Please design the opaque body of a swallowable camera capsule, 50,000 a year. Heights are from its tail end. A clear dome closes it: its skirt is 12.0 mm across, 12.03 at its end at 20.1 mm, and needs a glue gap of 0.03 to 0.05 mm. Your rim is at 22.0 mm. Under the skirt lies a flange, 11.3 mm across and 0.8 mm thick, with a seventh of its edge cut away, which carries the inner stack and rests on you, with 37 N in a drop. Below it the stack is 10.4 mm across, narrows from 10.2 at 6.4 mm to 9.4 at 3.9 mm, and ends in a 6.8 mm wire loop at 2.3 mm; it may sit 0.65 mm lower. Keep it smooth and under 15 mm across, for 37 C and pH 2 to 8. The shop can't fill walls under 1 mm.

Polycarbonate, injection moulded, with the 1.0 mm wall that the shop can fill. The tail is a sphere of 6.3 mm radius, cut to a foot about 5 mm across and blended with a 2 mm radius. A dimple 0.1 mm deep in the foot sinks the gate's scar. It leaves 0.9 mm of wall at the gate, and the blend leaves 0.95 mm; both are to be tried. Half a degree of draft lets it draw.

The dome's seat is 12.09 mm across and 2.0 mm deep. With the lip at 13.0 mm outside, that leaves 0.46 mm of wall, too thin to mould here. So the mouth is moulded thicker and bored in one chucking, which also keeps the glue gap even.

The same cut makes an 11.4 mm step at 19.3 mm for the flange. The flange overlaps the step's flat by 0.13 mm, about 3.9 mm2, so 37 N presses with 9.5 MPa. Lead-ins at each edge guide the stack and the dome.

The part in CadQuery (millimetres):

```python
"""Shell."""

import math
import cadquery as cq

DIAMETER = 13.0
WALL = 1.0
DRAFT = 0.5
TAIL_R = 6.3
TAIL_Z = 5.5  # centre of the tail's sphere, which is cut to a flat foot
FOOT_BLEND = 2.0
RIM_Z = 22.0
LIP_H = 2.0
LIP_BLEND = 0.2
RIM_ROUND = 0.2
DOME_D = 12.0
DIMPLE_D, DIMPLE_H = 2.0, 0.1  # sinks the gate's scar in the foot
SEAT_DEPTH = 2.0  # its lip is too thin for the mould, so the seat is bored
GLUE_GAP = 0.045  # at the rim; the skirt's draft narrows it to 0.03
SEAT_D = DOME_D + 2 * GLUE_GAP
SEAT_Z = RIM_Z - SEAT_DEPTH
SEAT_LEAD = 0.1
SKIRT_Z = SEAT_Z + 0.1  # the skirt ends on the lens holder's flange; its gate's scar stays clear of the seat's shoulder
FLANGE_D, FLANGE_H = 11.3, 0.8  # the stack hangs by this flange
STEP_D, STEP_Z = FLANGE_D + 0.1, SKIRT_Z - FLANGE_H
LEAD_IN = 0.15


def flare(height, angle=DRAFT):
    """How much a wall moves out over a height."""
    return height * math.tan(math.radians(angle))


def half_chord(radius, offset):
    return math.sqrt(radius**2 - offset**2)


def make_shell_body():
    """The solid outside of the shell: round tail on a flat foot, drafted side, and the lip at the mouth."""
    lip_z = RIM_Z - LIP_H - LIP_BLEND
    return (
        cq.Workplane("XZ")
        .moveTo(half_chord(TAIL_R, TAIL_Z), 0)
        .radiusArc((TAIL_R, TAIL_Z), -TAIL_R)
        .lineTo(TAIL_R + flare(lip_z - TAIL_Z), lip_z)
        .lineTo(DIAMETER / 2, lip_z + LIP_BLEND)
        .lineTo(DIAMETER / 2, RIM_Z)
        .lineTo(0, RIM_Z)
        .lineTo(0, DIMPLE_H)
        .lineTo(DIMPLE_D / 2 - 2 * DIMPLE_H, DIMPLE_H)
        .lineTo(DIMPLE_D / 2, 0)
        .close()
        .revolve(360, (0, 0, 0), (0, 1, 0))
        .faces("<Z").edges(cq.selectors.RadiusNthSelector(-1)).fillet(FOOT_BLEND)
        .faces(">Z").edges().fillet(RIM_ROUND)
    )


def make_shell_room():
    """The room in the shell as moulded."""
    r = TAIL_R - WALL
    return (
        cq.Workplane("XZ")
        .moveTo(half_chord(r, TAIL_Z - WALL), WALL)
        .radiusArc((r, TAIL_Z), -r)
        .lineTo(r + flare(RIM_Z - TAIL_Z), RIM_Z)
        .lineTo(0, RIM_Z)
        .lineTo(0, WALL)
        .close()
        .revolve(360, (0, 0, 0), (0, 1, 0))
    )


def seat_line():
    """The shell's mouth from the rim down: the dome's seat, then the step for the flange, each with a lead-in."""
    seat, step, bore = SEAT_D / 2, STEP_D / 2, TAIL_R - WALL + flare(STEP_Z - TAIL_Z)
    return [(seat + SEAT_LEAD, RIM_Z), (seat, RIM_Z - SEAT_LEAD), (seat, SEAT_Z), (step + LEAD_IN, SEAT_Z), (step, SEAT_Z - LEAD_IN),
            (step, STEP_Z), (bore + SEAT_LEAD, STEP_Z), (bore - SEAT_LEAD, STEP_Z - 2 * SEAT_LEAD)]


mouth = (
    cq.Workplane("XZ")
    .polyline([(0, RIM_Z), *seat_line(), (0, STEP_Z - 2 * SEAT_LEAD)])
    .close()
    .revolve(360, (0, 0, 0), (0, 1, 0))
)

result = make_shell_body().cut(make_shell_room()).cut(mouth)
```
